Each end of a drone's two tubular skids needs a soft end piece that closes the tube and touches the ground; that makes 800 a year. The skid is a level tube of 25 mm outside diameter with its axis 18 mm above the ground, and 22 mm of it stands free between its end and a leg clamp. In a 3 g landing one corner of the aircraft can bring 809 N onto it, and it drags over stones, in sun, mud and crop chemicals.

The axis height fixes the radius that meets the ground, so the outside is 36 mm at the mouth. It tapers by 0.5 mm in radius toward the closed end, which lets it leave the mould.

EPDM stands sun and weather, and a compression mould for a plain cup is cheap. The 25.1 mm bore slips over the tube with room for adhesive. That leaves at least 5 mm of rubber under the tube and 5 mm over its sharp end. The skirt grips 16 of the 22 mm, so the cap stays 6 mm clear of the clamp. The front edge is rounded by 5 mm to ride over stones instead of catching on them.

The part in build123d (millimetres):

```python
"""Foot cap, standing on its mouth: z runs outward along the skid's axis, and z = 0 is the end of the tube."""

from build123d import *

FOOT_D = 36
FOOT_BORE = 25.1
FOOT_CAP_LEN = 16


def outline(points, plane=Plane.XY):
    """A sketch through corners (x, y) or (x, y, radius)."""
    with BuildSketch(plane) as sketch:
        with BuildLine():
            Polyline([p[:2] for p in points], close=True)
        make_face()
        for p in points:
            if len(p) == 3:
                fillet(sketch.vertices().sort_by_distance((p[0], p[1], 0))[0], p[2])
    return sketch.sketch


def half_section(points):
    return outline(points, Plane.XZ)


FOOT_CAP_OUTSIDE = [(0, 5), (FOOT_D / 2 - 0.5, 5, 5), (FOOT_D / 2, -FOOT_CAP_LEN)]
FOOT_CAP_INSIDE = [(FOOT_BORE / 2, -FOOT_CAP_LEN), (FOOT_BORE / 2, 0), (0, 0)]

with BuildPart() as cap:
    revolve(half_section(FOOT_CAP_OUTSIDE + FOOT_CAP_INSIDE), Axis.Z)

result = cap.part
```
